Design the socket that takes the generator's sealed plug on an ATV regulator. Datum: blade plane z = 0; x = 0 where the plug stops, x outwards.

Plug side:
- shroud 36 wide, z -9 to 6, out to x = 18.5; a rubber ring seals inside it;
- under it, 1.5 mm ribs: two 3.3 high at y ±4.6, a key 2.2 high at y = -8;
- latch catch 2.4 wide, 1.7 high, its back at x = 13;
- slots in the plug midway between the blades.

Three 6.3 x 0.8 blades at 10.3 pitch, tips at x = 10.5, tails rising at x = -11.5.

Housing side: a cast rib, 1.8 thick and 30 long, at x = -5.75 with its crest at z = -7.2; a circuit board's underside at z = 5.4, its edge at x = -6; resin up to x = -2.5. Room there: y ±18.7, z -12.2 to 10.8.

Pull 100 N; 100 V between blades; water, mud. 200,000 a year.

Water must not get in along the blades and a 100 N pull must not reach their solder, so I mould the socket round them in PBT-GF30.

The shroud's wall is about 1.3 mm behind its lead-in, with 0.6° draft in the bore. The lead-in, 1.5 mm long at 20°, lets the rubber ring enter without being cut. Two T-shaped partitions lengthen the surface path between blades that have only 4 mm of air.

Behind the shroud a 4.5 mm flange reaches back to x = -4.5, so it stands 2 mm deep in the resin. A shelf holds the blades, and four standoffs meet the board.

The rear wall drops 2.5 mm behind the crest of the cast rib and takes the pull. Ignoring gussets and resin, a load at its tip gives 69 MPa in bending. The latch catch, a ramp with a square back, sees 100 / (2.4 x 4.5) = 9 MPa in shear. Dimples in the shroud's floor core the thick flange.

The model, in build123d:

```python
"""Grey socket."""

from functools import cache
from math import radians, tan
from build123d import *

HEIGHT = 37
DRAFT = 1
LEAN = tan(radians(DRAFT))
LAND_Z = 8
PAD_T = 0.3
COPPER_T = 0.8
PHASE_Z = HEIGHT - LAND_Z + PAD_T
BOARD_Z = PHASE_Z + COPPER_T
SOCKET_Z = 24.7
SOCKET_DRAFT = 0.6
SHROUD_LENGTH, SHROUD_WIDTH, SHROUD_TOP, SHROUD_BOTTOM, SHROUD_R, SHROUD_WALL = 18.5, 36, 6, -9, 5, 1.3
LEAD_IN, LEAD_ANGLE, RIM_R = 1.5, 20, 0.3  # lets the plug's seal in
FLANGE_T, FLANGE_WIDTH, FLANGE_TOP, FLANGE_BOTTOM, FLANGE_R = 4.5, 36.6, 8.5, -9.7, 0.6  # its back stands 2 deep in the resin
RIB_LENGTH, RIB_T, EDGE_R, GUIDE_Y, GUIDE_H, KEY_Y, KEY_H = 15, 1.5, 0.4, 4.6, 3.3, 8, 2.2
AC_KEY = -1
LATCH_BACK, LATCH_LENGTH, LATCH_FLAT, LATCH_WIDTH, LATCH_H = 13, 4.5, 1, 2.4, 1.7
WEB_LENGTH, WEB_T, WEB_TOP, WEB_BOTTOM, WEB_HEAD, WEB_FOOT = 14.5, 1.2, 1, -4.8, 4, 2
DIMPLE_WIDTH, DIMPLE_H, DIMPLE_ROWS = 5.8, 1.8, ((2.7, 3), (-2.7, 3), (-5.5, 1.2))  # z and depth
SHELF_BACK, SHELF_WIDTH, SHELF_T, STANDOFF_T, GUSSET_H = -8.5, 33, 3, 1.5, 6.5
BLADE_WIDTH, BLADE_T, BLADE_PITCH, BLADE_TIP, BLADE_POINT, NOSE_T, NOSE_LENGTH = 6.3, 0.8, 10.3, 10.5, 1, 0.4, 1
TAIL_X, TAIL_TOP, BLADE_BEND_R, KEY_HOLE_X, KEY_HOLE_D = -11.5, 9, 0.8, -4, 2
AC_WAYS = (BLADE_PITCH, 0, -BLADE_PITCH)


def span(x0, x1, width, y=0):
    """Adds a rectangle from x0 to x1 to the open sketch."""
    with Locations(((x0 + x1) / 2, y)):
        Rectangle(x1 - x0, width)


@cache
def make_blade():
    with BuildPart() as blade:
        with BuildSketch(Plane.XZ):
            with BuildLine():
                FilletPolyline((BLADE_TIP, 0), (TAIL_X, 0), (TAIL_X, TAIL_TOP), radius=BLADE_BEND_R + BLADE_T / 2)
            trace(line_width=BLADE_T)
        extrude(amount=BLADE_WIDTH / 2, both=True)
        chamfer(blade.edges().filter_by(Axis.Z).group_by(Axis.X)[-1], BLADE_POINT)
        chamfer(blade.edges().filter_by(Axis.X).group_by(Axis.Z)[-1], BLADE_POINT)
        with BuildSketch(Plane.XZ):
            Polygon((BLADE_TIP, NOSE_T / 2), (BLADE_TIP, BLADE_T / 2), (BLADE_TIP - NOSE_LENGTH, BLADE_T / 2), align=None)
            mirror(about=Plane.XZ)
        extrude(amount=BLADE_WIDTH, both=True, mode=Mode.SUBTRACT)
        with Locations((KEY_HOLE_X, 0)):  # the socket's plastic keys through it
            Hole(KEY_HOLE_D / 2)
    return blade.part


def rib(y, high):
    """A rib under the shroud, from its mouth back to a sloping end."""
    with BuildPart() as part:
        with BuildSketch(Plane.XY.offset(SHROUD_BOTTOM)):
            span(SHROUD_LENGTH - RIB_LENGTH, SHROUD_LENGTH - EDGE_R, RIB_T, y)
        extrude(amount=-high, taper=2 * DRAFT)
        split(bisect_by=Plane((SHROUD_LENGTH - RIB_LENGTH, 0, SHROUD_BOTTOM), z_dir=(1, 0, 1)))
        fillet([e for e in part.edges() if e.center().Z < SHROUD_BOTTOM - EDGE_R], EDGE_R)
    return part.part


def socket_body(key_side):
    """The outside of a socket: two ribs guide the plug, and a key rib on one side keeps the wrong one out."""
    ribs = [rib(GUIDE_Y, GUIDE_H), rib(-GUIDE_Y, GUIDE_H), rib(key_side * KEY_Y, KEY_H)]
    right = [(SHROUD_WIDTH / 2 - LEAN * abs(z), z) for z in (SHROUD_BOTTOM, 0, SHROUD_TOP)]
    with BuildPart() as body:
        # Shroud; its sides lean in from the plane of the blades
        with BuildSketch(Plane.YZ.offset(-1)) as section:
            Polygon(*right, *[(-y, z) for y, z in reversed(right)], align=None)
            fillet([v for v in section.vertices() if abs(v.Y) > 1], SHROUD_R)
        extrude(amount=SHROUD_LENGTH + 1)
        fillet(body.edges().group_by(Axis.X)[-1], RIM_R)
        add(ribs)
        # Latch lug: a ramp with a square back
        with BuildSketch(Plane.XZ), Locations((LATCH_BACK, SHROUD_BOTTOM)):
            Polygon((0, 0), (0, -LATCH_H), (LATCH_FLAT, -LATCH_H), (LATCH_LENGTH, 0), align=None)
        extrude(amount=LATCH_WIDTH / 2, both=True)
        # Flange; behind it a shelf round the blades, standoffs for the board, and a rear wall that hooks behind the housing's stop
        for x0, x1, width, ys, heights in (
                (-FLANGE_T, 0, FLANGE_WIDTH, [0], [FLANGE_TOP, FLANGE_BOTTOM]),
                (SHELF_BACK, -1, SHELF_WIDTH, [0], [SHELF_T / 2, -SHELF_T / 2]),
                (SHELF_BACK, -1, STANDOFF_T, [k * BLADE_PITCH / 2 for k in (-3, -1, 1, 3)], [BOARD_Z - SOCKET_Z, -GUSSET_H]),
                (SHELF_BACK, SHELF_BACK + STANDOFF_T, SHELF_WIDTH, [0], [FLANGE_BOTTOM])):
            for height in heights:
                with BuildSketch():
                    for y in ys:
                        span(x0, x1, width, y)
                extrude(amount=height, taper=SOCKET_DRAFT)
        fillet([e for e in body.edges().filter_by(Axis.X) if abs(e.center().Y) > SHROUD_WIDTH / 2 and abs(e.center().Z) > 1], FLANGE_R)
    return body.part


def socket_mouth(ways):
    """The room in the shroud, less two T-shaped partitions; its floor has dimples, and one more in an empty way."""
    dimples = [(AC_WAYS, z, depth) for z, depth in DIMPLE_ROWS] + [([y], 0, DIMPLE_ROWS[0][1]) for y in AC_WAYS if y not in ways]
    with BuildPart() as mouth:
        for wall, depth, taper in ((SHROUD_WALL, SHROUD_LENGTH, SOCKET_DRAFT),
                                   (SHROUD_WALL - LEAD_IN * tan(radians(LEAD_ANGLE)), 2 * LEAD_IN, LEAD_ANGLE)):
            with BuildSketch(Plane.YZ.offset(SHROUD_LENGTH)), Locations((0, (SHROUD_TOP + SHROUD_BOTTOM) / 2)):
                RectangleRounded(SHROUD_WIDTH - 2 * wall, SHROUD_TOP - SHROUD_BOTTOM - 2 * wall, SHROUD_R - wall)
            extrude(amount=-depth, taper=taper)
        with BuildSketch(Plane.YZ), GridLocations(BLADE_PITCH, 0, 2, 1):
            with Locations((0, (WEB_TOP + WEB_BOTTOM) / 2)):
                Rectangle(WEB_T, WEB_TOP - WEB_BOTTOM)
            for z, width in ((WEB_BOTTOM, WEB_HEAD), (WEB_TOP, WEB_FOOT)):
                with Locations((0, z)):
                    Rectangle(width, WEB_T)
        extrude(amount=WEB_LENGTH, taper=SOCKET_DRAFT, mode=Mode.SUBTRACT)
        for ys, z, depth in dimples:
            with BuildSketch(Plane.YZ), Locations(*[(y, z) for y in ys]):
                RectangleRounded(DIMPLE_WIDTH, DIMPLE_H, EDGE_R)
            extrude(amount=-depth, taper=SOCKET_DRAFT)
    return mouth.part


def blades(ways):
    return [Pos(Y=y) * make_blade() for y in ways]


@cache
def socket(key_side, ways):
    body, hollows = socket_body(key_side), [socket_mouth(ways), *blades(ways)]
    with BuildPart() as part:
        add(body)
        add(hollows, mode=Mode.SUBTRACT)
    return part.part


result = socket(AC_KEY, AC_WAYS)
```
